Two small toy rovers each roll on a free rear axle. Design the wheel for its ends.

Measured out from the rover's middle plane:
- The chassis wall's outer face is at 10.7 mm.
- The steel axle is 2 mm thick and ends at 20.5 mm. Its last 2 mm are knurled.
- The tread runs from 19 to 24.4 mm, in the track of the front wheels.

Requirements:
- The axle's centre is 7.5 mm above the floor.
- The axle floats up and down in slots, and nothing else holds it sideways. The wheels must do that, with about 0.3 mm of play a side.
- A child presses the wheel on by hand, and it must stop at the right depth.
- The wheel carries little more than its own weight, on tables and paving.
- 400,000 a year.

Sideways location settles the shape. A hub reaches 8 mm inward from the tread and ends 0.3 mm from the chassis wall, so the two wheels keep the axle centred without washers or clips.

The bore is blind. The axle bottoms in it, which sets the depth without a gauge. Only the last 2 mm grip, at 1.98 mm on the knurled end. The rest of the bore is slightly wider and has a lead-in, so a child need not force the axle through the whole 9.5 mm.

With hardly any load, ABS is strong enough, and one moulding makes wheel, hub and tread. A separate rubber tyre would add a part to a wheel that drives nothing. Inside the 15 mm rim the web is 1.4 mm thick. The mould parts round the crown, and the 18 tread grooves run along the axle, in the line of draw, so no slides are needed.

The part in build123d (millimetres):

```python
"""Rear wheel. The axle lies along z, which points outward; z = 0 is the tread's inner edge, 19 mm from the rover's middle plane."""

import math
from build123d import *

DRAFT = 1.0
SLOPE = math.tan(math.radians(DRAFT))
TIGHT_STEEL, HUB_GRIP = 0.02, 2  # how far the bore is under the axle's diameter, and the length over which it grips the knurled end
UP = (0, 0, 1)
DOWN = (0, 0, -1)
AXLE_D = 2
END_FLOAT = 0.3
WHEEL_D, WHEEL_W, WHEEL_Y, TREADS = 15, 6, 19, 18
ROVER_AXLE_L = 41
TAIL_HALF = 10.7


def outline(points, r=0.0):
    """A closed face through (u, v) corners; a third number rounds that corner, r rounds all others."""
    face = Face(Wire.make_polygon([(p[0], p[1], 0) for p in points]))
    face = face if face.normal_at().Z > 0 else Face(Wire.make_polygon([(p[0], p[1], 0) for p in points[::-1]]))
    for u, v, *own in points:
        if radius := own[0] if own else r:
            face = face.fillet_2d(radius, [face.vertices().sort_by_distance((u, v, 0))[0]])
    return face


def turned(profile, at=(0, 0, 0), way=UP):
    """A solid of revolution from (radius, height) corners, standing at a point."""
    return Plane(at, z_dir=way) * Solid.revolve(Plane.XZ * outline(profile), 360, Axis.Z)


def cut(*tools):
    add(list(tools), mode=Mode.SUBTRACT)


def hub_bore(d, grip, length):
    """A bore that is d across from z = 0 to grip, and runs on a little wider to its lead-in at z = length."""
    clear, mouth = d / 2 + 0.04, d / 2 + 0.04 + SLOPE / 2 * (length - grip)
    return turned([(0, 0), (d / 2, 0), (d / 2, grip), (clear, grip + 0.15), (mouth, length - 0.15), (mouth + 0.15, length), (0, length)])


hub = WHEEL_Y - TAIL_HALF - END_FLOAT

r, seat = WHEEL_D / 2, ROVER_AXLE_L / 2 - WHEEL_Y
with BuildPart() as wheel:
    with BuildSketch(Plane.XZ):
        add(outline([(2, -hub), (2 + SLOPE * (hub + 1), 1.1), (r - 2.2, 1.1), (r - 2, 0),
                     (r - 0.1, 0, 0.6), (r, WHEEL_W / 2 - 0.3), (r - 0.1, WHEEL_W - 0.6, 0.8),
                     (5.4, WHEEL_W - 0.6), (5.1, WHEEL_W), (4.3, WHEEL_W), (4, seat + 1),
                     (0, seat + 1), (0, -hub)]))
    revolve(axis=Axis.Z)
    cut(Plane((0, 0, seat), z_dir=DOWN) * hub_bore(AXLE_D - TIGHT_STEEL, HUB_GRIP, seat + hub))
    with BuildSketch():
        with PolarLocations(r, TREADS, 180 / TREADS):
            add(outline([(0.2, -0.7), (0.2, 0.7), (-0.5, 0.4), (-0.5, -0.4)]))
    extrude(amount=WHEEL_W, mode=Mode.SUBTRACT)

result = wheel.part
```
